- 5 a year are needed of this end piece of an artificial index finger. It carries a soft fingertip and is curled in by a line.
- Datum: its pivot on the finger's first bone, forward along the segment.
- The bone ends in a tongue 8 mm wide, with a round collar 7.4 mm in diameter and 1.4 mm long on each side. The segment turns 80° toward the palm. Its open stop on the bone lies 80° above the forward axis.
- A rubber return strip, 18.4 mm long and 4.4 × 2 mm in section, crosses the pivot. Its last 1.8 mm are 7 mm wide. The segment must hold both ends.
- The 0.6 mm line arrives 6.9 mm from the pivot on the palm side, pulls 24 N and ends here. It must be possible to retie it.
- The soft tip has a 14.6 mm base and a blind bore, 9 mm wide and 8.3 mm deep. It points 30° down from a bend 22.5 mm forward, with its base 4.5 mm beyond.
- Knocks of 20 N at the tip; sweat and rain.

The tongue calls for a fork. Its slot is 8.7 mm wide, and grooves 7.8 mm wide take the collars with 0.2 mm of play all round. The grooves open toward the palm side. The joint goes together bent, and the rubber strip then keys it.

The strip slides into seats of 4.6 × 2.1 mm. Only its wide end is squeezed, by 0.4 mm, so it can be pushed in by hand and still stays put. The seat runs through to the far side, where a worn strip can be pushed out.

The line runs through a 2 mm channel into an open pocket and is tied round a 3 mm bridge. Over the 4.4 mm span, 24 N bends the bridge with about 5 MPa. The open pocket leaves the knot within reach. Pocket and bridge have their middle 3.5 mm behind the bend. That leaves a wall to the soft tip's seat of 1.5 mm at the pocket's floor, 1.1 mm level with the bridge's middle and 0.8 mm at the skin. With both 1 mm further forward it would be 0.65 mm, 0.2 mm and nothing, and the tip's glue could run in to the knot.

A 9 mm peg, 8 mm long and chamfered, takes the soft tip with glue.

ABS is filament printed with the segment on its back. The layers then run along the finger and the fork's cheeks stand upright.

The part in CadQuery (millimetres):

```python
"""Index outer segment."""

import math
import cadquery as cq

PLAY = 0.35  # between printed faces that move
STOP_GAP = 0.05
CHANNEL_D = 2

length = 28.5  # pivot to pivot
curl = 28  # of the outer segment at rest
outer = 22.5  # second pivot to the fixed bend
tip_bend = 30
radii = (10, 9.3, 8)  # at both pivots and at the fixed bend
tongue = 4  # half width
cheek = 10  # radius of the fork
tail = 20
room = 20  # the phalanx's way, to the left and to the right
reach = 60
travel = 80

HUB_R = 5.3
LINE_ARM = 6.9
COLLAR_D, COLLAR_L, COLLAR_PLAY = 7.4, 1.4, 0.2  # on both sides of each tongue; they run in grooves in the fork and bear the joint's loads
GROOVE_ANGLE = 60
NOSE_ANGLE = 128  # the tongue's stop face, from the phalanx's axis
CREST = 0.035
BLOCK_HEAD_W, BLOCK_HEAD_L = 7, 1.8
BLOCK_W = 4.4
BLOCK_T = 2
BLOCK_LENGTH = 18.4
SEAT_W, SEAT_T, HEAD_SEAT_W, SEAT_LEAD = BLOCK_W + 0.2, BLOCK_T + 0.1, BLOCK_HEAD_W - 0.4, 0.5  # the block slides in, and only its head is squeezed
TIP_R = 7.3
TIP_STUB, PEG_WALL, PEG_L = 4.5, 2.8, 8
KNOT_W, KNOT_L, KNOT_BACK, KNOT_UNDER, BRIDGE_D = 4.4, 7.4, 3.5, 3.4, 3  # far enough back to leave a wall to the soft tip's seat


def polar(r, angle):
    return (r * math.cos(math.radians(angle)), r * math.sin(math.radians(angle)))


def tilted(at, angle):
    """A place turned about X."""
    return cq.Location(at, (1, 0, 0), angle)


def point(place, *at):
    return (place * cq.Location(at)).toTuple()[0]


def faired(rows, y):
    """The row at y, on smooth curves through the rows that never overshoot them."""
    rates = [[(v - u) / (b[0] - a[0]) for u, v in zip(a, b)] for a, b in zip(rows, rows[1:])]
    slopes = [rates[0], *([2 * p * q / (p + q) if p * q > 0 else 0 for p, q in zip(a, b)] for a, b in zip(rates, rates[1:])), rates[-1]]
    k = min(max(sum(r[0] <= y for r in rows) - 1, 0), len(rows) - 2)
    h = rows[k + 1][0] - rows[k][0]
    t = (y - rows[k][0]) / h
    return [(1 + 2 * t) * (1 - t) ** 2 * a + t * (1 - t) ** 2 * h * p + t * t * (3 - 2 * t) * b + t * t * (t - 1) * h * q
            for a, b, p, q in zip(rows[k], rows[k + 1], slopes[k], slopes[k + 1])][1:]


def side(half):
    """The hinge's side view, at one end of a cut that is 2 * half wide. Angles count from the phalanx toward the back."""
    return cq.Workplane(cq.Plane((half, 0, 0), (0, -1, 0), (-1, 0, 0)))


def sector(r, start, end, half):
    return (
        side(half)
        .moveTo(*polar(r, start))
        .threePointArc(polar(r, (start + end) / 2), polar(r, end))
        .lineTo(0, 0)
        .close()
        .extrude(2 * half)
    )


def collar_way(d, half):
    groove = GROOVE_ANGLE - chin - travel
    return side(half).pushPoints([polar(cheek / 2, groove)]).slot2D(cheek + d, d, groove).extrude(2 * half)


def seat(width, *steps):
    """A slot along X for a hinge block; each step is a place and how far the slot is opened there, above and below."""
    upper = [(x, SEAT_T / 2 + opened) for x, opened in steps]
    outline = upper + [(x, -z) for x, z in upper[::-1]]
    return cq.Workplane("XZ", origin=(0, width / 2, 0)).polyline(outline).close().extrude(width)


def ring(place, wide, crest=0.0):
    """A round section square to the place's Y; a crest flattens both sides of its top."""
    turns = [(math.radians(30 * k), 1 - crest * (k in (5, 7))) for k in range(12)]
    points = [cq.Vector(*point(place, f * wide * math.sin(t), 0, -f * wide * math.cos(t))) for t, f in turns]
    return cq.Wire.assembleEdges([cq.Edge.makeSpline(points, periodic=True, parameters=[float(k) for k in range(13)])])


outer_place = tilted((0, length, 0), -curl)
tip_place = tilted((0, outer, 0), -tip_bend) * cq.Location((0, TIP_STUB, 0))

# One skin from the knuckle to the soft tip
first, second, last = radii
bend, end = length + outer, length + outer + TIP_STUB
# Along the finger: radius, and how far the section is tipped
rows = [
    (-14, first, 0),
    (2, first, 0),
    (length - 11, (first + 3 * second) / 4, 0),
    (length, second, curl / 2),
    (length + 0.45 * outer, 0.6 * second + 0.4 * last, curl),
    (bend - 1, last, curl + 0.5 * tip_bend),
    (end, TIP_R, curl + tip_bend),
]
sections = []
for s in (-14 + (end + 14) * k / 11 for k in range(12)):
    radius, tipped = faired(rows, s)
    if s < length:
        centre = (0, s, 0)
    elif s < bend:
        centre = point(outer_place, 0, s - length, 0)
    else:
        centre = point(outer_place * tip_place, 0, s - end, 0)
    sections.append(ring(tilted(centre, -tipped), radius, CREST * min(max(1.3 - s / length, 0) * 3, 1)))
skin = cq.Workplane(obj=cq.Solid.makeLoft(sections).moved(outer_place.inverse))

# What is taken off to leave a fork: the tongue's slot, the way of the phalanx, the collars' grooves and the seats of the hinge block
chin, back = 90 - travel / 2, NOSE_ANGLE - curl / 2
gap = math.degrees(STOP_GAP / second)
deep = tongue + COLLAR_L + COLLAR_PLAY
slot = (
    sector(reach, -chin - travel - gap, 90, tongue + PLAY)
    .union(sector(tail + PLAY, 80, back + gap, tongue + PLAY))
    .union(collar_way(2 * (HUB_R + PLAY), tongue + PLAY))
)
shoulders = sector(reach, -chin - travel - gap, 90, room).cut(side(room).circle(cheek).extrude(2 * room))

# Closed seats for both ends of the block, with lead-ins. A worn block is pushed out from the far side
half = BLOCK_LENGTH / 2
far, mouth = half + 8, half - SEAT_LEAD
block_seat = seat(
    SEAT_W,
    (-far, 0),
    (-deep - SEAT_LEAD, 0),
    (0.1 - deep, SEAT_LEAD),
    (deep - 0.1, SEAT_LEAD),
    (deep + SEAT_LEAD, 0),
    (mouth - 0.5, 0),
)
head_seat = seat(HEAD_SEAT_W, (half - BLOCK_HEAD_L, 0), (mouth, 0), (half, SEAT_LEAD / 2), (half + 8, SEAT_LEAD / 2))

fork = (
    slot.union(shoulders)
    .union(collar_way(COLLAR_D + 2 * COLLAR_PLAY, deep))
    .union(block_seat)
    .union(head_seat)
    .rotate((0, 0, 0), (1, 0, 0), curl / 2)
)

# Knot pocket with its bridge, that the line is tied round
knot = tilted((0, outer - KNOT_BACK, KNOT_UNDER - last - 1), -0.7 * tip_bend)
pocket = cq.Workplane(cq.Plane(knot)).workplane(offset=KNOT_UNDER - 0.6).slot2D(KNOT_L, KNOT_W, 90).extrude(-12)
bridge = (
    cq.Workplane("YZ", origin=point(knot, -KNOT_W / 2 - 0.3, 0, 0))
    .circle(BRIDGE_D / 2)
    .extrude(KNOT_W + 0.6)
)

# The line's channel, from where it enters the fork
a = cq.Vector(0, *polar(LINE_ARM, chin + travel - 180 + curl / 2))
b = cq.Vector(*point(knot, 0, -2.6, 0.8))
along = (b - a).normalized()
channel = cq.Workplane(obj=cq.Solid.makeCylinder(CHANNEL_D / 2, (b - a).Length + 2 * 1.4, a - along * 1.4, along))

# Peg for the soft tip
peg = cq.Workplane("XZ").circle(TIP_R - PEG_WALL).extrude(-PEG_L).faces(">Y").chamfer(0.8)
peg = cq.Workplane(obj=peg.val().moved(tip_place))

result = skin.cut(fork).cut(pocket).cut(channel).union(bridge).union(peg)
```
